The barrel of a handheld laser welding head holds the focusing optics and turns the cooling water back. Positions are in mm: forward from the rear joint, then (right, up) from the beam axis.

At 0, the head block: 33 square, 18 of it below the axis; 20 bore; M2.5 screws at (±8.4, 10) and (±10, −8.5); 3 mm ports for water at (±10, −14.3) and argon at (0, −14.3), each with an O-ring sunk in the block's face.

Two sealed drawers drop in from above, 25 wide, reaching 9.7 below the axis, or 11.4 within ±6.3: lens at 9 to 19, window at 24.5 to 32.5. Their 1.5 lids finish flush. The window's M3 thumbscrew has its insert, M5 × 0.5 outside, at 39.

At 43.5, the insulated nose: M2.5 screws at (±12.2, ±9.6), and a 2 mm contact pin at (−14.5, 1), wired rearward.

Argon enters ahead of the window. The beam needs 14 clear. Water must hold 10 bar. Yearly need: 1,500.

Water, argon, a wire and the beam must all get past two drawers inside a 33 mm square. I mill the barrel from 6061-T6 billet, deep-drill it and anodise it. A casting would still need most faces and every passage machined, and its pores would be a risk at 10 bar.

The 3 mm passages run straight in from the rear. The slots' floors step up 1.7 mm at the sides, which leaves 3 mm of metal over the water. A cross drilling, closed by an M4 plug, joins the two water lines at the front. The argon inlet rises at 60° into the 14.5 mm bore ahead of the window, 3 mm clear of that drilling.

The slots give the drawers' 25 mm wide bodies 0.1 mm of play all round, and their 2.6 mm corners suit a 5 mm cutter. Chamfers of 0.6 mm at the mouths let the seals slide in uncut. A 1.5 mm spigot centres the barrel in the head block's bore.

The part in CadQuery (millimetres):

```python
"""Barrel. The rear joint is at x = -17 and forward is -x; y is right and z is up from the beam axis."""

from math import cos, radians, sin, tan
import cadquery as cq

WIDTH = 33
TOP, BOTTOM, EDGE_R = 15, -18, 4
SIDE, MID = WIDTH / 2, (TOP + BOTTOM) / 2
BARREL_X = -60.5
HEAD_X = -17
BEAM_D = 14.5
CHAMBER_D = 20
SPIGOT_L = 1.5
LINE_D = 3
LINE_YS = (-10, 0, 10)
LINE_Z = -14.3
CROSS_X = -57.3
CONTACT_D = 2
CONTACT_Y = -14.5
CONTACT_Z = 1
TIE_AT = [(-8.4, 10), (8.4, 10), (-10, -8.5), (10, -8.5)]
FRONT_AT = [(y, z) for y in (-12.2, 12.2) for z in (-9.6, 9.6)]
LID_T = 1.5
LID_FRONT = -53.5
LID_Z = TOP - LID_T
THUMB_X = -56
TONGUE_HALF = 6
DRAWER_HALF, SLOT_FLOOR, SLOT_R, PLAY, LEAD_IN = 12.5, -11.5, 2.6, 0.1, 0.6
STEP_Z, STEP_HALF = -9.8, 6.5  # the slots' floors step up over the water passages
INSERT_D = 5
INSERT_L = 4
WINDOW_X, WINDOW_THICK = -49.5, 8  # front face, thickness
FOCUS_X, FOCUS_THICK = -36, 10
X, Y, Z = cq.Vector(1, 0, 0), cq.Vector(0, 1, 0), cq.Vector(0, 0, 1)
PITCH = {2.5: 0.45, 4: 0.7, INSERT_D: 0.5}


def across(x, places):
    return [(x, y, z) for y, z in places]


def slot(x, thick, half, floor, top):
    return (
        cq.Workplane("XY", origin=(x + thick / 2, 0, floor))
        .rect(thick + 2 * PLAY, 2 * half)
        .extrude(top - floor)
        .edges("|Z")
        .fillet(SLOT_R)
    )


def pilot(d, depth, kind):
    """Diameter and depth of the drill that goes before a tap."""
    if "tap" in kind:
        return d - PITCH[d], depth + 1.8 * PITCH[d]
    return d, depth


def drill(body, spots, way, d, depth, kind="drill"):  # drill, flat, tap, flat tap
    core, deep = pilot(d, depth, kind)
    points = [(0, 0), (d / 2, 0), (d / 2, depth)]
    if core < d:
        points += [(core / 2, depth), (core / 2, deep)]
    point = 0 if "flat" in kind else core / 2 * tan(radians(20))
    points.append((0, deep + point))
    tool = cq.Workplane("XZ").polyline(points).close().revolve(360, (0, 0, 0), (0, 1, 0)).val()
    for p in spots:
        body = body.cut(tool.moved(cq.Plane(origin=p, normal=way).location))
    return body


BARREL_SPIGOT_D = CHAMBER_D - 0.04
EAR_X, EAR_Y = LID_FRONT - 0.1, TONGUE_HALF + 0.1
SEAL_WALL_X, BORE_LEAD_IN = WINDOW_X - PLAY, 0.4
GAS_X, GAS_Z, GAS_ANGLE = -55.4, -6, 60  # the inlet passes 3 clear of the water's turn
GAS_WAY = cq.Vector(cos(radians(GAS_ANGLE)), 0, -sin(radians(GAS_ANGLE)))

barrel = (
    cq.Workplane("YZ", origin=(BARREL_X, 0, MID))
    .rect(WIDTH, TOP - BOTTOM)
    .extrude(HEAD_X - BARREL_X)
    .edges("|X")
    .fillet(EDGE_R)
)
spigot = cq.Workplane("YZ", origin=(HEAD_X, 0, 0)).circle(BARREL_SPIGOT_D / 2).extrude(SPIGOT_L)
barrel = barrel.union(spigot)

recess = (
    cq.Workplane("XY", origin=(0, 0, LID_Z))
    .polyline([
        (BARREL_X - 4, EAR_Y), (EAR_X, EAR_Y), (EAR_X, SIDE + 4), (HEAD_X + 6, SIDE + 4),
        (HEAD_X + 6, -SIDE - 4), (EAR_X, -SIDE - 4), (EAR_X, -EAR_Y), (BARREL_X - 4, -EAR_Y),
    ])
    .close()
    .extrude(LID_T)
    .edges(cq.selectors.BoxSelector(
        (EAR_X - 1, -EAR_Y - 1, LID_Z - 1), (EAR_X + 1, EAR_Y + 1, TOP + 1), boundingbox=True))
    .fillet(1.8)
)
barrel = barrel.cut(recess)

for x, thick in ((WINDOW_X, WINDOW_THICK), (FOCUS_X, FOCUS_THICK)):
    barrel = barrel.cut(slot(x, thick, DRAWER_HALF + PLAY, STEP_Z, LID_Z))
    barrel = barrel.cut(slot(x, thick, STEP_HALF, SLOT_FLOOR, STEP_Z))

# the slots' mouths and the bore's edge let the seals by
barrel = barrel.edges(cq.selectors.BoxSelector(
    (WINDOW_X - 1, -DRAWER_HALF - 1, LID_Z - 0.1),
    (FOCUS_X + FOCUS_THICK + 1, DRAWER_HALF + 1, LID_Z + 0.1),
    boundingbox=True,
)).chamfer(LEAD_IN)
bore_edge = (
    cq.Workplane("XY")
    .polyline([
        (SEAL_WALL_X - 2 * BORE_LEAD_IN, 0),
        (SEAL_WALL_X - 2 * BORE_LEAD_IN, BEAM_D / 2 - BORE_LEAD_IN),
        (SEAL_WALL_X, BEAM_D / 2 + BORE_LEAD_IN),
        (SEAL_WALL_X, 0),
    ])
    .close()
    .revolve(360, (0, 0, 0), (1, 0, 0))
)
barrel = barrel.cut(bore_edge)

# beam
barrel = drill(barrel, [(HEAD_X + SPIGOT_L, 0, 0)], -X, BEAM_D, HEAD_X + SPIGOT_L - BARREL_X + 1)
# tie screws
barrel = drill(barrel, across(HEAD_X, TIE_AT), -X, 2.5, 5.8, "tap")
# front screws
barrel = drill(barrel, across(BARREL_X, FRONT_AT), X, 2.5, 5.8, "tap")
# thread insert
barrel = drill(barrel, [(THUMB_X, 0, LID_Z)], -Z, INSERT_D, INSERT_L + 0.4, "flat tap")
# water
barrel = drill(barrel, [(HEAD_X, y, LINE_Z) for y in LINE_YS[::2]], -X, LINE_D, HEAD_X - CROSS_X + 0.5)
# gas
barrel = drill(barrel, [(HEAD_X, 0, LINE_Z)], -X, LINE_D, 34.8)
# contact wire
barrel = drill(barrel, [(HEAD_X, CONTACT_Y, CONTACT_Z)], -X, CONTACT_D, HEAD_X - BARREL_X + 1)
# water turn
barrel = drill(barrel, [(CROSS_X, SIDE, LINE_Z)], -Y, LINE_D, SIDE - LINE_YS[0] + 0.9)
# plug
barrel = drill(barrel, [(CROSS_X, SIDE, LINE_Z)], -Y, 4, 5.5, "tap")
# gas inlet
barrel = drill(barrel, [(GAS_X, 0, GAS_Z)], GAS_WAY, 2.5, (GAS_Z - LINE_Z) / sin(radians(GAS_ANGLE)), "flat")

result = barrel
```
